Two fixed guides, one on each side, keep a gripper's sliding jaw upright against 10.8 N m from its finger, and 3,600 such guides are needed a year. Each lies in an aluminium groove 7.1 mm high, bearing on the floor and on a back wall 19.5 mm from the jaw's centreline, with its inner end against a pin, 22 mm along the jaw from the centre of a round housing 115 mm across. Its other long edge runs in a greased jaw groove 7 mm high whose bottom is 6 mm from the centreline, with 0.04 mm of play in height and 0.03 mm at the edge, and two M4 screws come from below, 7 and 19 mm from the pin and 5 mm from the back wall, reaching 6.2 mm above the floor.

The jaw rubs on one edge only, so I use C45 and induction-harden just that edge. The threads stay soft. The blank is milled from flat bar, tapped, and ground on four faces, because width and thickness set the jaw's play directly.

From back wall to groove bottom there is 13.5 mm; less 0.03 mm, the key is 13.47 mm wide. Its thickness is 6.96 mm, which gives the 0.04 mm in the jaw and leaves 0.14 mm under the roof of its own groove, so the screws can draw it firmly to the floor.

At 32 mm long, its chamfered outer corner stays about 0.25 mm inside the round rim. Both M4 holes are tapped right through and countersunk on both faces. All outer edges have 0.5 mm chamfers, which keep the corners clear of a small radius in the grooves.

CAD program (build123d, mm):

```python
"""Key. Centred in x and y, its underside on z = 0; it runs in the jaw with its -y edge."""

from build123d import *

EDGE = 0.3
LEAD = 0.5
KEY_PLAY = 0.04  # running fit of the jaws, up and down
KEY_SIDE_PLAY = 0.06
KEY_T = 7
KEY_SPAN = 39
KEY_END = 54
KEY_L = 32
KEY_M = 4
KEY_SCREW_X, KEY_SCREW_Y = (29, 41), 14.5
JAW_WEB = 12  # between its two grooves
KEY_W = (KEY_SPAN - JAW_WEB - KEY_SIDE_PLAY) / 2


def key_holes():
    return [(x - (KEY_END - KEY_L / 2), KEY_SCREW_Y - (KEY_SPAN - KEY_W) / 2) for x in KEY_SCREW_X]


with BuildPart() as key:
    with BuildSketch() as plan:
        Rectangle(KEY_L, KEY_W)
        chamfer(plan.vertices(), LEAD)
    extrude(amount=KEY_T - KEY_PLAY)
    chamfer(key.edges().filter_by(Plane.XY), LEAD)
    with Locations([(x, y, KEY_T - KEY_PLAY) for x, y in key_holes()]):
        CounterSinkHole(KEY_M / 2, KEY_M / 2 + EDGE, counter_sink_angle=90)
    with Locations([Location((x, y), (180, 0, 0)) for x, y in key_holes()]):
        CounterSinkHole(KEY_M / 2, KEY_M / 2 + EDGE, counter_sink_angle=90)

result = key.part
```
